An upper link keeps the elbow of a lift-assist arm upright while the arm rises and falls. Your part is the long middle member.

The link's pins are 1,450 mm apart. At each end a rod eye screws into a threaded steel plug, whose shoulder faces your part 84 mm from the pin's centre. A spigot 28 long reaches on inward; plug diameters will be turned to suit you.

The worst forces come with the arm at the top of its travel: 17 kN of pull with the outer arm stretched out, 12 kN of push with it folded back. Both act along the axis.

The main arm's top comes to about 100 mm from the link's axis. Weight here is carried by the lift, so keep it low. 40 a year, painted, indoors.

Push decides the section, since a slender strut buckles long before it crushes. I choose round S355 tube, 44.45 outside with a 3.175 wall. Between pins it buckles at π² x 206,000 x 88,200 / 1,450² = 85 kN, seven times the 12 kN. The pull of 17 kN on 412 mm² is only 41 MPa.

A solid bar of the same steel area would be 23 mm thick. Its stiffness is about a sixth, and it would buckle at about 13 kN, with almost nothing in hand.

The length follows from the plugs: 1,450 - 2 x 84 = 1,282. The tube is sawn square and welded to the plugs' shoulders. It needs no machining, because the threaded eyes take up length errors. Its 22 mm radius leaves the main arm well clear.

The model, in build123d:

```python
"""Link tube."""

from typing import NamedTuple
from build123d import *

W3 = 3.175  # wall of the light tubes
STANDING = (Align.CENTER, Align.CENTER, Align.MIN)
ARM_LENGTH = 1450


class RodEnd(NamedTuple):
    """ISO 12240-4, series K."""
    bore: float
    d: float
    w: float
    ball_d: float
    ball_w: float
    reach: float
    thread: float  # all have a pitch of 2
    shank: float
    nut_h: float


ROLLER_EYE = RodEnd(30, 70, 25, 56, 37, 110, 27, 40, 13.5)
EYE_ENGAGED = 38  # thread in a rod eye or link plug
LINK_D = 44.45
PLUG_SEAT = ROLLER_EYE.reach - EYE_ENGAGED
PLUG_HEAD = 12
LINK_TUBE_LENGTH = ARM_LENGTH - 2 * (PLUG_SEAT + PLUG_HEAD)
d = LINK_D
wall = W3
length = LINK_TUBE_LENGTH

with BuildPart() as piece:
    Cylinder(d / 2, length, align=STANDING)
    Cylinder(d / 2 - wall, length, align=STANDING, mode=Mode.SUBTRACT)

result = piece.part
```
